This axle carries the undriven end wheel of a rubber track on a sludge robot. It stands still while the wheel turns on it, and slides along its frame to tension the track. Positions are from the wheel's mid-plane, outboard positive.

- Two bearings, 25 × 52 × 15 mm, from 6 to 21 on each side; then seal sleeves of 24.955 mm bore, to 32.5, which are pressed on and hold the inner rings.
- A fork with 8 mm legs pushes the axle; the legs start at 33.7 on each side.
- Frame plates: outboard from 42 to 48, inboard from −42 to −50. Plates and fork have slots 18.4 mm wide, open at the frame's end.
- Inboard of the frame 16 mm are free. Only the outboard end can be reached with tools.
- Loads: 5.9 kN from the track, along the slots; 840 N sideways, outward, at the wheel's rim, 104 mm from the axis, which both plates must share.
- Fresh grease must get between the bearings from outside.
- Gritty wastewater, 2 bar; 60 a year.

The axle must locate two bearings, slide without turning, and pass side thrust into both plates. I turn it from 304, mill the flats and grind the bearing seats.

A collar of 30 mm diameter and 12 mm length sets the bearings apart. The seats are 24.985 mm, so the still inner rings slide on. Flats 18 mm apart run in the slots and stop rotation.

Outboard, an M10 thread takes a screw and washer that clamp the axle to the plate. Inboard, the flats end at −50.5 and leave a round head 5 mm long. It cannot pass the 18.4 mm slot, so it hooks behind the plate with 0.5 mm of play when thrust pushes outward.

Half the track load gives 2.95 × 24.2 = 71 N m, or 47 MPa in the 25 mm section; the side thrust raises this to about 50 MPa. Yield is 205 MPa.

With the screw out, grease goes in through a 5 mm bore and a 4 mm cross hole.

The model, in OpenSCAD:

```openscad
// Idler axle. Its inboard flats stop short of the end and leave a head, which hooks behind the inner plate: both plates take the side thrust of a turn.

$fn = 96;
eps = 0.01;

PITCH = 1.5;
EDGE = 0.5;
SLIDE_PLAY = 0.5;
FRAME_GAP = 84;
INNER_T = 8;
FORK_T = 8;
FORK_HALF = FRAME_GAP / 2 - 0.3;
IDLER_BEARING = [25, 52, 15];
IDLER_FLATS = 18;
IDLER_SCREW = 10;
IDLER_HALF = 32.5;
SEAT_UNDER = 0.015;
COLLAR = 2.5;
RUNNER_L = 11.5;
STUB_HALF = 47.5;
AXLE_TAP = 20;
GREASE_D = 5;
GREASE_CROSS = 4;
GREASE_DEPTH = 52;
IDLER_HEAD_AT = FRAME_GAP / 2 + INNER_T + SLIDE_PLAY;
IDLER_HEAD_T = 5;  // the head on the idler axle's inboard end

shoulder = FORK_HALF - FORK_T;
bore = IDLER_BEARING[0];
width = IDLER_BEARING[2];
tip = STUB_HALF - GREASE_DEPTH;

// A blind tapped hole down from z = 0, with the drill's run-on and point.
module tapped(d, pitch, depth) {
    core = (d - pitch) / 2;
    floor_z = depth + 2 * pitch;
    rotate_extrude()
        polygon([
            [0, eps], [d / 2, eps], [d / 2, -depth], [core, -depth],
            [core, -floor_z], [0, -floor_z - core * tan(31)]
        ]);
}

module shaft() {
    r = (bore - SEAT_UNDER) / 2;
    bottom = -IDLER_HEAD_AT - IDLER_HEAD_T;
    rotate_extrude()
        polygon([
            [0, bottom], [r - EDGE, bottom], [r, bottom + EDGE],
            [r, STUB_HALF - EDGE], [r - EDGE, STUB_HALF], [0, STUB_HALF]
        ]);
}

// A pair of flats from z = low to z = high.
module flats(low, high) {
    for (s = [-1, 1])
        translate([0, s * (IDLER_FLATS + bore) / 2, (low + high) / 2])
            cube([bore, bore, high - low], center = true);
}

module grease_hole() {
    rotate_extrude()
        polygon([
            [0, tip], [GREASE_D / 2, tip + GREASE_D / 2 * tan(31)],
            [GREASE_D / 2, STUB_HALF + eps], [0, STUB_HALF + eps]
        ]);
    rotate([90, 0, 0])
        cylinder(d = GREASE_CROSS, h = 2 * bore, center = true);
}

difference() {
    union() {
        shaft();
        cylinder(r = bore / 2 + COLLAR, h = 2 * (IDLER_HALF - RUNNER_L - width), center = true);
    }
    flats(-IDLER_HEAD_AT, -shoulder);
    flats(shoulder, STUB_HALF + eps);
    translate([0, 0, STUB_HALF])
        tapped(IDLER_SCREW, PITCH, AXLE_TAP);
    grease_hole();
}
```
